Your part is the fixed inner length of a folding drone arm, 1,600 a year. It joins the body to the hinge and carries the power cables inside. Distances are from the aircraft's centre, along the arm.

The body's 40 mm socket runs from 70 to 165. An M4 bolt crosses it upright at 96 and a 5 mm fitted bolt at 148. A rubber collar sits on the tube against the body, from 164.5 to 182.5. The hinge fitting has a 40.1 mm bore from 268 to a stop at 323. It is held by M3 screws at 279 and 311, from above and from both sides, and by a 5 mm pin from below at 295. A clip band takes an M3 screw from the right at 255. On one arm in four a mast takes one from below at 205; on the others a set screw closes that hole.

The cables' plug, 21 × 10 mm, must pass through the tube beside the bolts. The rotor lifts 175 N at 700. The fitted bolt and the pin must be parallel, since they keep the rotor upright. Expect rain and spray.

Both ends are set by their sockets, so the tube is 40 mm outside and 253 mm long. The open choice is the wall. I make it 3 mm, which gives the M3 screws one diameter of thread and leaves a 34 mm bore; the plug needs about 33 mm to pass beside the 5 mm bolt.

The worst section is at the 5 mm bolt holes. With no relief from the socket, 175 N × 552 mm = 97 N m gives about 40 MPa on the net section, far below the yield of 7075-T6.

The tube is sawn from stock. Its inner 96.5 mm is turned to 39.9 mm, to slide into the 40 mm socket; the other end stays at full size. Both ends have 0.5 mm lead-ins on the outside. The power leads run out over the bore's inner edge, and a sharp one could chafe them through, so both edges of the bore are broken by 0.5 mm too. The cross holes are deburred inside before any cable is drawn in. All cross holes are made in one jig, which sets the pin's hole parallel to the fitted bolt's. Paint protects the outside.

CAD program (CadQuery, mm):

```python
"""Inner tube. Its x runs outward from its inner end, which is 70 from the aircraft's centre; z is up."""

import cadquery as cq

CLEAR = {3: 3.4, 4: 4.5, 5: 5.5}
SOCKET_END = 70
ARM_BOLT_X = 96
FITTED_BOLT_X = 148
TUBE_D, TUBE_WALL = 40, 3  # the wall gives the M3 screws one diameter of thread
INNER_END = 323
COLLAR_X = 164.5
MAST_X = 205
BAND_X = 255
FITTING_SCREWS = (279, 311)
FITTING_BOSS_X = 295
CLOCK_D = 5
FIT = 0.1
LEAD_IN = 0.5


def rod(plane, d, places, length, both=False):
    """Round bars from the tube's axis along the plane's normal, at places along the arm."""
    points = [(x - SOCKET_END, 0) for x in places]
    return cq.Workplane(plane).pushPoints(points).circle(d / 2).extrude(length, both=both)


def arm_bolt_holes():
    """Place along the arm and diameter; the fitted bolt's is reamed."""
    return (ARM_BOLT_X, CLEAR[4]), (FITTED_BOLT_X, CLOCK_D)


def inner_spigot():
    """(x, radius) of the end that is turned down to slide into the body."""
    r, shoulder = (TUBE_D - FIT) / 2, COLLAR_X + 2 - SOCKET_END
    return [(0, r - LEAD_IN), (LEAD_IN, r), (shoulder, r), (shoulder, TUBE_D / 2 + 0.2)]


spigot = inner_spigot()
turned_off = (
    cq.Workplane("XY")
    .polyline([*spigot, (0, spigot[-1][1])])
    .close()
    .revolve(360, (0, 0, 0), (1, 0, 0))
)

tube = (
    cq.Workplane("YZ")
    .circle(TUBE_D / 2)
    .circle(TUBE_D / 2 - TUBE_WALL)
    .extrude(INNER_END - SOCKET_END)
    .edges("%CIRCLE")
    .chamfer(LEAD_IN)  # the bore's edges too, so that they don't chafe the leads
    .cut(turned_off)
)
for x, d in arm_bolt_holes():
    tube = tube.cut(rod("XY", d, [x], TUBE_D, both=True))
tube = (
    tube.cut(rod("XY", CLOCK_D, [FITTING_BOSS_X], -TUBE_D))
    # M3 taps: the fitting's from above and both sides, the band's from -y, the mast's from below
    .cut(rod("XY", 3, FITTING_SCREWS, TUBE_D))
    .cut(rod("XZ", 3, FITTING_SCREWS, TUBE_D, both=True))
    .cut(rod("XZ", 3, [BAND_X], TUBE_D))
    .cut(rod("XY", 3, [MAST_X], -TUBE_D))
)

result = tube
```
